On a rotor mast, a one-way clutch sits above a ball bearing. This part keeps their inner rings apart.
- Mast: 25.01 mm across at this place.
- Bearing's inner ring ends 8 mm below the clutch's. Both inner rings are 33.6 mm across, with 0.5 mm corners; the outer rings begin just beyond and do not always turn with them.
- A nut at the mast's foot clamps the whole stack, and a hard landing adds about 200 N.
- The distance sets where the clutch sits in its hub, so both ends must be true.
- It turns with the mast at up to 2,100 rpm.
- Fifty are needed a year.

The part stands in a clamped stack, so it must be stiff and have parallel ends: a plain ring, turned from 42CrMo4 and faced to 8 mm.

The bore is 25.2 mm. That slides over the mast freely, and the ends alone locate the rings. The outside is 31 mm, which stays 1.3 mm inside the edge of the inner rings all round, so the spacer cannot rub an outer ring or its seal. Inside the chamfers lies a face of about 200 mm². The 200 N of a hard landing is about 1 MPa on it, which leaves the nut's clamping as the real load.

All edges are chamfered by 0.3 mm, so no burr holds the faces apart.

The model, in FreeCAD:

```python
"""Clutch spacer."""

import FreeCAD as App
import Part
from FreeCAD import Vector

BEARING = (25, 52, 15)
UPPER_BEARING = 1115
CLUTCH_Z = 1138


def turned(profile):
    """Revolves corners (radius, height) about the Z axis."""
    points = [Vector(r, 0, z) for r, z in profile]
    face = Part.Face(Part.makePolygon(points + points[:1]))
    return face.revolve(Vector(0, 0, 0), Vector(0, 0, 1), 360)


def ring(bore, d, low, high, edge):
    inner = [(bore / 2, high - edge), (bore / 2, low + edge)]
    outer = [(d / 2 - edge, low), (d / 2, low + edge), (d / 2, high - edge), (d / 2 - edge, high)]
    return [(bore / 2 + edge, low)] + outer + [(bore / 2 + edge, high)] + inner


HOUSING_TOP = UPPER_BEARING + BEARING[2]


def spacer_profile():
    return ring(BEARING[0] + 0.2, 31, 0, CLUTCH_Z - HOUSING_TOP, 0.3)


result = turned(spacer_profile())
Part.show(result)
```
